A ball bearing, 26 mm outside and 10 mm bore, must be held without play in an aluminium seat, because an encoder disc rides on the same shaft. From the seat's end face the bearing's outer ring stands 0.25 mm proud, or 0.13 if the bearing is at its narrowest. Three M2.5 threads lie on a 31.6 mm circle at 60, 180 and 300°. A hub of 13 mm turns in the middle, against the bearing's inner ring, and a ring with a 39 mm bore surrounds the place. The shaft pushes the bearing out of its seat with up to 103 N, at 80 to 90 °C. Yearly need: 30,000.

The holder has to press on the bearing's rim whatever the bearing's width, so it must act as a spring. A flat ring of hard 301 strip, 1.2 mm thick, does this. The screws draw it toward the seat, and it dishes over the rim that stands 0.13 to 0.25 proud. A thick, stiff plate would load the screws far more for the same nip.

The outside is 37.8 mm, which leaves 0.6 mm all round inside the 39 mm ring and 1.7 mm of metal outside each screw hole. The bore is 21 mm: it covers 2.5 mm of the bearing's edge and clears the turning hub by 4 mm. Holes of 2.8 let the M2.5 screws find their threads. The shaft's push gives each screw 103 / 3 = 34 N, or about twice that if the plate pries on its outer edge, on top of the clamping force.

The part is pierced and blanked flat, with no bends, and tumbled to take off the burr.

The part in CadQuery (millimetres):

```python
"""Retainer."""

import math
import cadquery as cq

RETAINER_D, RETAINER_BORE, RETAINER_T, RETAINER_PCD, RETAINER_HOLE_D = 37.8, 21, 1.2, 31.6, 2.8
RETAINER_ANGLES = (60, 180, 300)


def polar(r, angle):
    return r * math.cos(math.radians(angle)), r * math.sin(math.radians(angle))


RETAINER_SCREWS = [polar(RETAINER_PCD / 2, angle) for angle in RETAINER_ANGLES]

result = (
    cq.Workplane("XY")
    .circle(RETAINER_D / 2)
    .circle(RETAINER_BORE / 2)
    .pushPoints(RETAINER_SCREWS)
    .circle(RETAINER_HOLE_D / 2)
    .extrude(RETAINER_T)
)
```
